**Background:** After a pipette has drained, a last drop hangs in its tip. The user presses a button on the controller to blow it out.

- A press of 5 mm sends at least 0.3 mL of air into the duct behind, and the button returns by itself.
- It fits airtight on a hollow round boss. From its front end, the boss widens from 13.8 to 15.2 mm over 1 mm, stays so for 2 mm, then has a 14 mm groove 1.5 mm wide, and a shoulder.
- It comes out through a coaxial 17.6 mm opening in the housing, whose skin lies about 4 mm in front of the boss.
- Boss and button enter the housing together from the side, so the button must fold in by 6 mm and spring out.
- The duct's air may carry water or ethanol vapour; the outside is wiped with 70% ethanol.
- Quantity: 50,000 a year.

The button is pump and return spring in one, so it is a hollow half sphere of silicone with a 1 mm wall. That wall also folds in for assembly and springs out through the opening.

At 17.4 mm across it uses nearly all of the 17.6 mm opening. Its inner radius is 7.7 mm. Flattening that by 5 mm displaces π × 5² × (3 × 7.7 − 5) / 3 = 470 mm³, or 0.47 mL against the 0.3 mL needed. The real figure depends on how the finger dents it, and is to be tested. The crown stands 10.7 mm in front of the boss, so more than 5 mm is outside the housing's skin.

A band with a 14.5 mm bore stretches by 5% over the boss and seals along more than 2 mm. A bead behind it drops into the groove and keeps the dome on.

It is moulded over a core and parted at the rim. The bead stretches by 15.4 / 13.8, about 12%, to strip off.

CAD program (CadQuery, mm):

```python
"""Dome, turned about Y with its crown toward -Y. The boss's front end lies at y = -20.5."""

import math

import cadquery as cq

DOME_R, DOME_Y = 8.7, -22.5
BOSS_Y = -17.5
BOSS_R = 7.6
BOSS_L = 3
DOME_RIM = -16
DOME_WALL = 1

grip, bead = BOSS_R - 0.35, BOSS_R - 0.7  # a band seals on the boss, and a bead catches behind it
inner_r = DOME_R - DOME_WALL
c45 = math.sqrt(0.5)

result = (
    cq.Workplane("XY")
    .moveTo(0, DOME_Y - DOME_R)
    .threePointArc((DOME_R * c45, DOME_Y - DOME_R * c45), (DOME_R, DOME_Y))
    .lineTo(DOME_R, DOME_RIM)
    .lineTo(grip, DOME_RIM)
    .lineTo(bead, DOME_RIM - 0.7)
    .lineTo(bead, BOSS_Y)
    .lineTo(grip, BOSS_Y)
    .lineTo(grip, BOSS_Y - BOSS_L)
    .lineTo(inner_r, DOME_Y)
    .threePointArc((inner_r * c45, DOME_Y - inner_r * c45), (0, DOME_Y - inner_r))
    .close()
    .revolve(360, (0, 0, 0), (0, 1, 0))
)
```
